- Carries a 6 kg pole-mounted fuse cutout by the middle of its upright insulator.
- Distances run backwards from the insulator's axis.
- Front end: sits for good in a steel sleeve with a level bore of 20.25 mm, from 24 to 42 mm. Rubber covers everything up to 47 mm.
- Rear end: lies on a crossarm bracket with a level face and one M12 or half-inch bolt, in a 14 mm hole. Bracket and washer must stay behind the insulator's sheds, which reach 70 mm.
- On that level face the insulator must lean forward by 18 degrees.
- Worst load: 82 N·m, tipping the insulator forwards.
- Outdoors, in rain.
- 20,000 a year.

The sleeve's bore settles the stock: 20 mm round bar in S355. A bent bar with a flattened end needs no forging die and has no joint between the shank and the bracket.

The shank runs straight for 31 mm, which fills the 18 mm of bore and leaves 8 mm beyond the rubber before the bend starts. The bend is 18 degrees on a 40 mm radius, so the lean is built in and the bracket face stays level.

After a 24 mm transition the bar is flattened to 39 x 8 mm, which keeps the bar's 314 mm² of section. The flat starts about 90 mm behind the insulator's axis, clear of the sheds. It is 38 mm long with the 14 mm hole in its middle, enough for an M12 washer.

Bending is worst through the hole, where 25 x 8 mm is left: 82,000 N·mm / 269 mm³ = 305 MPa, under the 345 at which S355 yields in 20 mm bar. Hot-dip zinc keeps off the rain.

The model, in build123d:

```python
"""Mounting pin, drawn with the insulator upright, so that the tail slopes down to the rear.
The origin is the middle of the front end, 24 mm behind the insulator's axis; x runs forwards, z up."""

from build123d import *

MOUNT_D, MOUNT_RUN, MOUNT_R, TILT, TAIL_L, TAIL_FLAT = 20, 31, 40, 18, 62, 38
MOUNT_HOLE, MOUNT_EDGE = 14, 19  # IEEE C37.42 crossarm bracket, M12 or 1/2 in bolt
TAIL_ROOT = Pos(-MOUNT_RUN, 0, -MOUNT_R) * Rot(0, -TILT, 0) * Pos(0, 0, MOUNT_R)

root = Plane(TAIL_ROOT * Plane.YZ.location)
with BuildPart() as pin:
    with BuildLine(Plane.XZ):
        run = Line((0, 0), (-MOUNT_RUN, 0))
        JernArc(run @ 1, run % 1, MOUNT_R, TILT)
    with BuildSketch(Plane.YZ):
        Circle(MOUNT_D / 2)
    sweep()
    with BuildSketch(root):
        Circle(MOUNT_D / 2)
    with BuildSketch(root.offset(TAIL_FLAT - TAIL_L)) as flat:
        Rectangle(1.96 * MOUNT_D, 0.4 * MOUNT_D)
    loft()
    extrude(flat.sketch, -TAIL_FLAT)
    with Locations(TAIL_ROOT * Pos(MOUNT_EDGE - TAIL_L, 0)):
        Hole(MOUNT_HOLE / 2)

result = pin.part
```
